- This part is the rear cross member of a child's tricycle. It holds the rear axle, the end of the frame tube and a load tray.
- Datum: the axle's centre line at the middle of the tricycle.
- Axle: 12 mm rod, slid in sideways after painting and free to turn.
- Wheel spacers, 24 mm in diameter, bear against the part at 175 mm each side.
- Frame tube: 32 mm outside, arriving level from the front. Its centre is 23 mm above the datum and its end 37.7 mm behind it.
- Tray: its flat floor rests 42 mm above the datum and is held by two M6 screws, 121 mm each side, put in from above.
- Load: 230 N up at each wheel, 207 mm from the middle, when the rider sits right at the back and the tray is full.
- Wet and sandy surroundings.
- Quantity: 20,000 a year.

A flat strip 80 mm wide and 2 mm thick would see 230 N x 191 mm = 44 Nm at the side of the tube, over 800 MPa. Folding 38 mm lips down along the front and rear edges raises the section modulus to about 1,530 mm³, and the stress falls to 29 MPa, or about 53 MPa where the front lip is cut away for the tube. So 2 mm S235 is enough, stamped and folded from one blank.

The ends fold down as ears, 350 mm apart outside, with 12.5 mm holes that still pass the axle after powder coating. The ears reach 16 mm below the axle's centre. The blank's corners are cut out so that lips and ears fold without meeting.

The front lip has a 32.4 mm notch through which the tube enters. The tube's end is welded to the rear lip, which reaches 3 mm below it and leaves a ledge for the bead. Two 8.7 mm holes take self-clinching M6 nuts, so no one has to hold a nut underneath.

The model, in OpenSCAD:

```openscad
// Step plate.

$fn = 96;
eps = 0.01;

TRACK = 414;
FLOAT = 0.5;
STEP_L = 80;
STEP_T = 2;
STEP_TOP = 42;
STEP_LIP = 38;
STEP_RELIEF = 4;
STEP_NOTCH = 32.4;
EAR_R = 16;
CLINCH_HOLE = 8.7;
AXLE_HOLE = 12.5;
SPACER_L = 10;  // leaves room for a 12 mm finger probe between each rear wheel and the step plate's ear
REAR_HUB = 21.5;
TRAY_SCREWS = 121;
STEP_W = TRACK - 2 * (REAR_HUB + FLOAT + SPACER_L);

inset = 2 * STEP_T + STEP_RELIEF;

// Rectangle with its two upper corners rounded.
module arch(width, depth, r, top) {
    hull() {
        for (side = [-1, 1])
            translate([side * (width / 2 - r), top - r]) circle(r);
        translate([-width / 2, top - depth]) square([width, depth - r]);
    }
}

// Section of a plate that is folded down at both sides, over a radius of its thickness.
module channel(width, depth, t, top) {
    difference() {
        arch(width, depth, 2 * t, top);
        arch(width - 2 * t, depth - t + eps, t, top - t);
    }
}

// Outline of a folded side, with its two lower corners rounded.
module tab(width, bottom, r) {
    hull() {
        for (side = [-1, 1])
            translate([side * (width / 2 - r), bottom + r]) circle(r);
        translate([-width / 2, bottom + r])
            square([width, STEP_TOP + eps - bottom - r]);
    }
}

module along_x(length) {
    rotate([90, 0, 90]) linear_extrude(length, center = true) children();
}

module along_y(length) {
    rotate([90, 0, 0]) linear_extrude(length, center = true) children();
}

module rounded_cutter(width, depth) {
    translate([0, 0, STEP_TOP])
        linear_extrude(3 * STEP_LIP, center = true)
            offset(r = STEP_T) offset(delta = -STEP_T)
                square([width, depth], center = true);
}

// flat top between the folds
module flat() {
    translate([0, 0, STEP_TOP - STEP_T / 2])
        cube([STEP_W - 4 * STEP_T, STEP_L - 4 * STEP_T, STEP_T], center = true);
}

module notch() {
    translate([0, -STEP_L / 2, 0]) rounded_cutter(STEP_NOTCH, 2 * inset);
}

module relief() {
    rounded_cutter(2 * inset, 2 * inset);
}

// rounds the lower corners of the front lip beside the notch
module notch_mouth() {
    r = 2 * STEP_T;
    bottom = STEP_TOP - STEP_LIP;
    translate([0, -STEP_L / 2 + inset, 0])
        rotate([90, 0, 0])
            linear_extrude(inset + eps)
                difference() {
                    translate([-STEP_NOTCH / 2 - r, bottom - eps])
                        square([STEP_NOTCH + 2 * r, r + eps]);
                    for (side = [-1, 1])
                        translate([side * (STEP_NOTCH / 2 + r), bottom + r]) circle(r);
                }
}

// folded lips and ears
module lips() {
    difference() {
        intersection() {
            along_x(STEP_W) channel(STEP_L, STEP_LIP, STEP_T, STEP_TOP);
            along_y(STEP_L + 2 * eps)
                tab(STEP_W - 2 * inset, STEP_TOP - STEP_LIP, 2 * STEP_T);
        }
        notch();
        notch_mouth();
    }
}

module ears() {
    intersection() {
        along_y(STEP_L) channel(STEP_W, STEP_TOP + EAR_R, STEP_T, STEP_TOP);
        along_x(STEP_W + 2 * eps) tab(STEP_L - 2 * inset, -EAR_R, EAR_R);
    }
}

module plate() {
    difference() {
        flat();
        notch();
        for (x = [-STEP_W / 2, STEP_W / 2], y = [-STEP_L / 2, STEP_L / 2])
            translate([x, y, 0]) relief();
    }
}

module axle() {
    rotate([0, 90, 0]) cylinder(h = 2 * STEP_W, d = AXLE_HOLE, center = true);
}

difference() {
    union() {
        plate();
        lips();
        ears();
    }
    axle();
    for (x = [TRAY_SCREWS, -TRAY_SCREWS])
        translate([x, 0, STEP_TOP - STEP_T - eps])
            cylinder(h = STEP_T + 2 * eps, d = CLINCH_HOLE);
}
```
